A robot's forearm rolls about its own length and must be stopped mechanically just past 150° each way, by 155° at the latest. Work from the roll axis and the flat front face of the fixed gear case. The forearm carries a urethane-sleeved peg, 10 mm in diameter, centred 32.5 mm from the axis and reaching from 12.5 to 20.5 mm above that face; at mid-range it is straight above the axis. The forearm itself starts at 20.5 mm. The gear's flange covers the face out to 35 mm radius, with screw heads up to 10 mm high, and its body is 54 mm across. Below the flange the case, 15 mm thick, is free down to 62 mm from the axis and 24 mm to each side. The drive can push with 10 N m. One per robot, 120 robots a year.

The stop must stand on the free face below the gear and reach inward over the flange to the peg. I mill that bracket from a 6061 block in two set-ups.

Its flanks point at the axis, 20° either side of straight down. The peg covers asin(5/32.5) = 8.8°, so contact comes at 160 − 8.8 = 151.2° both ways, which leaves the sleeve room to give, and a radial flank meets the sleeve squarely.

The block is 19.5 mm high, 1 mm short of the forearm, and catches 7 mm of the peg. Over the flange its underside is cut away to 11 mm, 1 mm above the screw heads, and its nose ends 28.2 mm from the axis, clear of the gear's body.

At 10 N m the peg pushes with about 310 N. Two M4 screws 16 mm apart, with sunk heads, see about 330 N each once the offset is counted. Clamped at 4 kN with friction of 0.15, each holds 600 N.

CAD program (build123d, mm):

```python
"""Roll stop."""

import math
from collections import namedtuple
from build123d import *

UP = (0, 0, 1)
HERE = Location()
UNDER = (Align.CENTER, Align.CENTER, Align.MAX)


def spots(place, points, z=0.0):
    return [place * Pos(x, y, z) for x, y in points]


def polar(radius, angle):
    return radius * math.cos(math.radians(angle)), radius * math.sin(math.radians(angle))


SEAT_LEAD, DRILL_POINT = 0.5, 0.3  # chamfer at the mouth of a bored seat; a drill's point, in diameters
PITCH = {3: 0.5, 4: 0.7, 5: 0.8, 6: 1, 8: 1.25, 10: 1.5}
CLEAR = {3: 3.4, 4: 4.5, 5: 5.5, 6: 6.6, 8: 9, 10: 11}
Holes = namedtuple("Holes", "name kind places d depth core", defaults=(0,))  # kind: drill, blind, tap, ream, sink, cone, pocket, seat
ELBOW_HALF = 37.5
ROLL_STOP_HALF, ROLL_STOP_H, ROLL_STOP_SEAT, ROLL_STOP_SCREWS = [polar(30, -70), polar(42, -70), (polar(42, -70)[0], -53)], 19.5, 13, [(-8, -47.5), (8, -47.5)]
ROLL_STOP_RELIEF = (-36, 11)  # over the gear's flange and screws
ROLL_STOP_HOLES = [Holes("screw heads", "sink", spots(HERE, ROLL_STOP_SCREWS, ROLL_STOP_H), 8, ROLL_STOP_H - ROLL_STOP_SEAT),
                   Holes("screws", "drill", spots(HERE, ROLL_STOP_SCREWS, ROLL_STOP_SEAT), CLEAR[4], ROLL_STOP_SEAT)]


def outline(points):
    """A polygon of corners (x, y) or (x, y, radius)."""
    turn = sum(a[0] * b[1] - a[1] * b[0] for a, b in zip(points, points[1:] + points[:1]))
    with BuildSketch(mode=Mode.PRIVATE) as sketch:
        Polygon(*[p[:2] for p in (points if turn > 0 else points[::-1])], align=None)
        for x, y, radius in (p for p in points if len(p) == 3):
            fillet(sketch.vertices().sort_by_distance((x, y, 0))[0], radius)
    return sketch.sketch


def oblong(x0, x1, y0, y1, radius=0):
    return outline([(x, y, radius)[:3 if radius else 2] for x, y in ((x0, y0), (x1, y0), (x1, y1), (x0, y1))])


def upward(sketch, z0, z1, mode=Mode.ADD, taper=0):
    return extrude(Plane.XY.offset(z0) * sketch, z1 - z0, dir=UP, taper=taper, mode=mode)


def drill(table):
    """Cuts a table of holes. Taps and reamers have their drilled run-out below them."""
    for holes in table:
        with Locations(*holes.places):
            if holes.kind == "cone":
                Cone(0, holes.d / 2, holes.d / 2, align=UNDER, mode=Mode.SUBTRACT)
                continue
            Cylinder(holes.d / 2, holes.depth, align=UNDER, mode=Mode.SUBTRACT)
            if holes.kind == "blind":
                with Locations((0, 0, -holes.depth)):
                    Cone(0, holes.d / 2, DRILL_POINT * holes.d, align=UNDER, mode=Mode.SUBTRACT)
            if holes.kind == "seat":
                Cone(holes.d / 2, holes.d / 2 + SEAT_LEAD, SEAT_LEAD, align=UNDER, mode=Mode.SUBTRACT)
            if holes.kind == "tap":
                Cylinder((holes.d - PITCH[holes.d]) / 2, holes.depth + 2 * PITCH[holes.d], align=UNDER, mode=Mode.SUBTRACT)
            if holes.kind == "ream":
                Cylinder((round(holes.d) - 0.2) / 2, holes.depth + 1, align=UNDER, mode=Mode.SUBTRACT)


def roll_stop_plan():
    """Its flanks point at the roll axis."""
    return outline(ROLL_STOP_HALF + [(-x, y) for x, y in ROLL_STOP_HALF[::-1]])


def roll_stop_relief():
    return oblong(-ELBOW_HALF, ELBOW_HALF, ROLL_STOP_RELIEF[0], -18)


with BuildPart() as part:
    upward(roll_stop_plan(), 0, ROLL_STOP_H)
    upward(roll_stop_relief(), 0, ROLL_STOP_RELIEF[1], Mode.SUBTRACT)
    drill(ROLL_STOP_HOLES)

result = part.part
```
